This bar joins the hip drive of a walking exoskeleton to an adjustable thigh; 100 are needed a year. Measured down from the hip axis, it hangs at 58 mm in a fork with a 32.1 mm gap. There it swings 10° each way on 8 mm pivots, one in each cheek, which M6 threads hold; the fork's root lies 8.9 mm above the pivot. Below, it slides in a channel 32.4 × 12.4 mm. An 8 mm stop sleeve in the channel moves from 144 to 276 mm down, and the channel reaches 58 mm above the sleeve. At the shortest setting the knee's stops begin at 292 mm. A band bracket needs two M4 threads at 76 mm, 9 mm each side of centre. A cover is held by two 2.9 mm screws at 96 and 124 mm, put in from the inner face. The drive bends the bar fore and aft with 35 N m.

The channel fixes the section at 32 × 12 mm, and the ends follow from the neighbours. The top stands 8 mm above the pivot, so its corner meets the fork's root at exactly 10° and the bar is its own swing stop. The bottom, at 288 mm, clears the knee's stops by 4 mm. At full length 70 mm stays in the channel.

The slot for the sleeve is 8.8 mm wide and runs from 140 to 280 mm, leaving 8 mm of metal below it. The cover's screw heads sink into 8 mm deep counterbores, because the channel passes over them when the thigh is short.

Each edge has an 8 mm seat, 3.8 mm deep, that takes the pivot's side load off the M6 thread. The section through the pivot bore sees at most 35,000/830 = 42 N/mm², so 6061 is ample. It is milled from plate.

CAD program (FreeCAD, mm):

```python
"""Thigh bar."""

import FreeCAD as App
import Part
from FreeCAD import Vector

THIGH_RANGE = (324, 456)
PIVOT = 58
BAR_NOSE = 8
TRUNNION = 8
TRUNNION_SEAT = 3.8
BAR_W = 32
BAR_T = 12
BAR_MID = -9.5
BAR_Z = (BAR_MID - BAR_T / 2, BAR_MID + BAR_T / 2)
BAR_END = 288
STOP = 180
STOP_SLEEVE = (8, 10)
CARRIER_SCREWS, SLEEVE_SCREWS = [(-9, -76), (9, -76)], [(0, -96), (0, -124)]
CLEAR = {2.2: 2.4, 2.5: 2.9, 2.9: 3.3, 3: 3.4, 4: 4.5, 5: 5.5, 6: 6.6}
UP = (0, 0, 1)


def at(spots, z):
    return [(x, y, z) for x, y in spots]


def drill(shape, spots, way, d, depth):
    for spot in spots:
        shape = shape.cut(Part.makeCylinder(d / 2, depth, Vector(*spot), Vector(*way)))
    return shape


def oblong(xs, ys, zs, radius):
    """A block with its upright edges rounded."""
    block = Part.makeBox(xs[1] - xs[0], ys[1] - ys[0], zs[1] - zs[0], Vector(xs[0], ys[0], zs[0]))
    return block.makeFillet(radius, [e for e in block.Edges if e.BoundBox.ZLength > 1])


def stop_slot(a, b):
    """The slot in which a stop sleeve travels from a to b."""
    ends = min(a, b) - STOP_SLEEVE[0] / 2, max(a, b) + STOP_SLEEVE[0] / 2
    return oblong((-4.4, 4.4), ends, BAR_Z, 4)


bar = oblong((-BAR_W / 2, BAR_W / 2), (-BAR_END, BAR_NOSE - PIVOT), BAR_Z, 4)
bar = bar.cut(stop_slot(*(STOP - length for length in THIGH_RANGE)))
for side in (-1, 1):
    bar = drill(bar, [(side * BAR_W / 2, -PIVOT, BAR_MID)], (-side, 0, 0), TRUNNION, TRUNNION_SEAT)
bar = drill(bar, [(BAR_W / 2, -PIVOT, BAR_MID)], (-1, 0, 0), 6, BAR_W)
bar = drill(bar, at(CARRIER_SCREWS, BAR_Z[0]), UP, 4, BAR_T)
bar = drill(bar, at(SLEEVE_SCREWS, BAR_Z[0]), UP, CLEAR[2.9], BAR_T)
bar = drill(bar, at(SLEEVE_SCREWS, BAR_Z[0]), UP, 6.5, BAR_T - 4)

result = bar.removeSplitter()
Part.show(result)
```
